What the owner sees and grips when posing the right arm of a small astronaut figure is its outer half, 50,000 a year. With x from the figure's middle (negative to the right), and y back and z up from the shoulder axis, it closes against the inner half on the plane x = -43.3 + 0.15 z, over two pins 2 mm thick that stand out 2.5 mm along x at y = 9.5, z = -14 and y = 3.5, z = -48, and over a screw head 4.2 mm wide on the axis that reaches x = -44.3. Nothing may pass x = -67, and a hand that forces the arm against its stop pushes with about 17 N at the fist, 59 mm below the axis.

Because this side is in full view, it has no screws. It is cemented to the inner half along the whole seam, which also spreads the 17 N push.

- Two bosses, 4.2 mm thick at the seam, have bores of 2.2 mm for the 2 mm pins. That leaves 0.1 mm a side, so the halves line up while the cement sets. The bores end short of the wall, and the outside stays whole.
- The shell is hollow over the shoulder axis and clears the screw head there.
- Gloss white ABS, injection moulded with a 2 mm wall, gives the finish straight from the tool. The skin leans by 1.5 degrees to let it out.

A shoulder pad shaped like half an egg, a raised cuff, finger creases and a wrist device of 8 x 9.5 mm complete the suit. The wrist device is the outermost point, at x = -60.9.

The model, in CadQuery:

```python
"""Right arm outer."""

import math
import cadquery as cq

WALL = 2.0
DRAFT, SKIN_DRAFT = 0.6, 1.5
RELIEF = 0.5
ARM_SEAM_X, ARM_SEAM_SLOPE = 43.3, 0.15
ARM_ROWS = [(-3.5, -58.6, 2, -59.3, 49.8, 54.2, 2.6, 2.2), (-8.3, -56, 7, -58.2, 47.5, 57, 3.2, 2.4), (-10, -52, 10.2, -55.5, 46.8, 59.1, 3.6, 2.6), (-8.8, -47, 12.4, -51.7, 46, 60, 3.6, 2.6),
            (-6.7, -45, 13.2, -50, 44.8, 60, 3, 2.5), (-5, -41, 14.8, -46.5, 43.2, 59.7, 2.4, 2.4), (-2.6, -35.5, 16.6, -40.5, 43.8, 59.5, 2.4, 2.4), (-0.6, -31, 20.4, -34.5, 43.3, 59.8, 2.5, 2.4),
            (0.3, -26.5, 22.4, -27.5, 41.9, 60.2, 2.6, 2.4), (-1.2, -23, 22.4, -21, 40.7, 60.1, 2.8, 2.4), (-5, -19.5, 21.8, -15.3, 39.4, 60, 3, 2.5), (-5.8, -17.2, 20.6, -12.8, 38.9, 59.4, 3.2, 2.5),
            (-5, -15.3, 18.8, -11.3, 38.6, 57, 3.4, 2.4), (-7.5, -12.5, 18.2, -9, 38.3, 55.8, 3.8, 2.3), (-10.8, -7, 16.8, -5, 38, 54.6, 4.5, 2.3), (-12.4, -0.5, 14.3, 0.5, 37.6, 52.8, 5, 2.3),
            (-11.5, 4.6, 11.8, 5, 37.3, 50.8, 5, 2.3), (-8.7, 9, 8.8, 9, 37.1, 48, 5, 2.3), (-5, 11.5, 5, 11.5, 37.1, 45.5, 4.5, 2.2), (-1.5, 12.5, 1.5, 12.5, 38.2, 42.8, 3.5, 2.2)]
PAD_AT, PAD_SIZE, PAD_LEAN = (48.8, 1.5, 0.5), (5.6, 9, 11.5), 25  # the shoulder pad is half an egg
CUFF_Z, CUFF_W, CUFF_LEAN = -39.7, 2.6, 15
FINGER_LINES, FINGER_GROOVE = (-47.6, -55.2), 0.9  # z of the creases across the fist
WATCH_AT, WATCH, WATCH_X = (5.2, -44), (8, 9.5), 60.9
ARM_PINS = [(9.5, -14), (3.5, -48)]
tan = lambda degrees: math.tan(math.radians(degrees))
polar = lambda r, degrees: (r * math.cos(math.radians(degrees)), r * math.sin(math.radians(degrees)))
X = cq.Vector(1, 0, 0)


def cone(at, d, x0, x1, grow):
    length = x1 - x0
    return cq.Solid.makeCone(d / 2, d / 2 + grow * length * tan(DRAFT), length, cq.Vector(*at) + X * x0, X)


def tablet(at, w, h, radius, height):
    inset = height * tan(DRAFT)
    base = cq.Sketch().rect(w, h).vertices().fillet(radius)
    top = cq.Sketch().rect(w - 2 * inset, h - 2 * inset).vertices().fillet(radius - inset)
    return cq.Workplane(at).placeSketch(base, top.moved(cq.Location(cq.Vector(0, 0, height)))).loft(ruled=True)


def even(rows, step):
    """Rows at even steps, on curves that pass through the given ones and never overshoot them."""
    steps = [max(math.dist(a[:2], b[:2]), math.dist(a[2:4], b[2:4]), abs(a[4] - b[4]), abs(a[5] - b[5])) for a, b in zip(rows, rows[1:])]
    rates = [[(v - u) / h for u, v in zip(a, b)] for a, b, h in zip(rows, rows[1:], steps)]
    slopes = [rates[0], *([2 * p * q / (p + q) if p * q > 0 else 0 for p, q in zip(a, b)] for a, b in zip(rates, rates[1:])), rates[-1]]
    run, out = [sum(steps[:i]) for i in range(len(steps) + 1)], []
    count = round(run[-1] / step)
    for i in range(count + 1):
        s = run[-1] * i / count
        k = min(sum(r <= s for r in run), len(steps)) - 1
        t, h = (s - run[k]) / steps[k], steps[k]
        out.append([(1 + 2 * t) * (1 - t) ** 2 * a + t * (1 - t) ** 2 * h * p + t * t * (3 - 2 * t) * b + t * t * (t - 1) * h * q for a, b, p, q in zip(rows[k], rows[k + 1], slopes[k], slopes[k + 1])])
    return out


def rails(rows, k, reach):
    """The ways in which the two ends of the chords run at row k."""
    a, b = rows[max(k - reach, 0)], rows[min(k + reach, len(rows) - 1)]
    return [cq.Vector(b[i] - a[i], b[i + 1] - a[i + 1], 0).normalized() for i in (0, 2)]


def sunk(rows, depth):
    """The rows of the skin that lies depth under these (over them, if negative)."""
    out = []
    for k, row in enumerate(rows):
        (p, q), a, b = rails(rows, k, 2), rows[max(k - 2, 0)], rows[min(k + 2, len(rows) - 1)]
        run = math.dist((a[0] + a[2], a[1] + a[3]), (b[0] + b[2], b[1] + b[3])) / 2
        highs = [row[i] - depth * run / math.hypot(run, b[i] - a[i]) for i in (4, 5)]
        out.append([row[0] + depth * p.y, row[1] - depth * p.x, row[2] - depth * q.y, row[3] + depth * q.x, *highs, *row[6:]])
    return [row for row in out if row[2] - row[0] > 0.6 and min(row[4:6]) > 0.4]


def half_oval(a, b, rise, fullness, leans):
    """From a over the crown to b. Fullness 2 is an ellipse and 6 nearly square; the flanks lean in for draft."""
    middle, half, points = (a + b) * 0.5, (a - b) * 0.5, []
    leans = [min(lean * rise.Length / half.Length, 0.5) for lean in leans]
    for k in range(17):
        u, v = polar(1, k * 180 / 16)
        r = (abs(u) ** fullness[k > 8] + abs(v) ** fullness[k > 8]) ** (-1 / fullness[k > 8])
        points.append(middle + half * (r * u * (1 - leans[k > 8] * r * v)) + rise * (r * v))
    ways = [(rise - half * leans[0]) * (math.pi / 16), (rise * -1 - half * leans[1]) * (math.pi / 16)]
    return cq.Edge.makeSpline(points, tangents=ways, parameters=[float(k) for k in range(17)], scale=False)


arm_seam = lambda z: ARM_SEAM_X - ARM_SEAM_SLOPE * z


def arm_skin(depth=0):
    """The outer half of the arm and a little more, lofted through its rows."""
    rows = [(*row[:4], outer - arm_seam((row[1] + row[3]) / 2), arm_seam((row[1] + row[3]) / 2) - inner, n_out, n_out, n_in, n_in) for *row, inner, outer, n_in, n_out in ARM_ROWS]
    rows = even(rows, 1.5)
    rows = even(sunk(rows, depth), 1.5) if depth else rows
    past, wires = 0.4 + 0.2 * depth, []
    for k, row in enumerate(rows):
        a, b = (cq.Vector(arm_seam(z) - past, y, z) for y, z in (row[:2], row[2:4]))
        chord = cq.Vector(row[2] - row[0], row[3] - row[1], 0).normalized()
        leans = [tan(SKIN_DRAFT) / max(abs(chord.cross(way).z), 0.2) for way in rails(rows, k, 1)]
        crown = half_oval(a, b, X * (row[4] + past), row[6:8], leans)
        wires.append(cq.Wire.assembleEdges([crown, cq.Edge.makeLine(b, a)]))
    return cq.Workplane(obj=cq.Solid.makeLoft(wires))


def shoulder_pad(depth=0):
    a, b, c = (size - depth for size in PAD_SIZE)
    ball = cq.Solid.makeSphere(1, cq.Vector(0, 0, 0), cq.Vector(0, 0, 1), -90, 90, 360).rotate(cq.Vector(0, 0, 0), X, 90)
    egg = ball.transformGeometry(cq.Matrix([[a, 0, 0, 0], [0, b, 0, 0], [0, 0, c, 0]]))
    return cq.Workplane(obj=egg.moved(cq.Location(cq.Vector(*PAD_AT), cq.Vector(0, 1, 0), -PAD_LEAN)))


ARM_PARTING = cq.Plane((ARM_SEAM_X, 0, 0), (0, 1, 0), (1, 0, ARM_SEAM_SLOPE))
forearm = lambda z: cq.Plane((50, 0, z), (1, 0, 0), (0, *polar(1, 90 - CUFF_LEAN)))
arm_pins = [(arm_seam(z), y, z) for y, z in ARM_PINS]


def sleeve():
    """One half of the arm's outside, with its cuff and the creases of the fist."""
    cuff = arm_skin(-RELIEF).intersect(cq.Workplane(forearm(CUFF_Z)).box(40, 50, CUFF_W))
    half = arm_skin().union(cuff)
    core = arm_skin(0.4)
    for z in FINGER_LINES:
        half = half.cut(cq.Workplane(forearm(z)).center(0, -10).box(40, 26, FINGER_GROOVE).cut(core))
    return half


def make_left_arm_outer():
    watch = tablet(cq.Plane((WATCH_X - 4, *WATCH_AT), forearm(0).yDir, (1, 0, 0)), *WATCH, 1.5, 4)
    half = (
        sleeve()
        .union(shoulder_pad())
        .union(watch)
        .intersect(cq.Workplane(ARM_PARTING).box(200, 200, 100, centered=(True, True, False)))
    )
    hollow = arm_skin(WALL).union(shoulder_pad(WALL))
    for at in arm_pins:
        hollow = hollow.cut(cq.Workplane(obj=cone(at, 4.2, -3, 20, 1)))
    half = half.cut(hollow)
    core = arm_skin(WALL + 0.2)
    for at in arm_pins:
        half = half.cut(cq.Workplane(obj=cone(at, 2.2, -1, 10, -1)).intersect(core))
    return half


result = make_left_arm_outer().mirror("YZ")
```
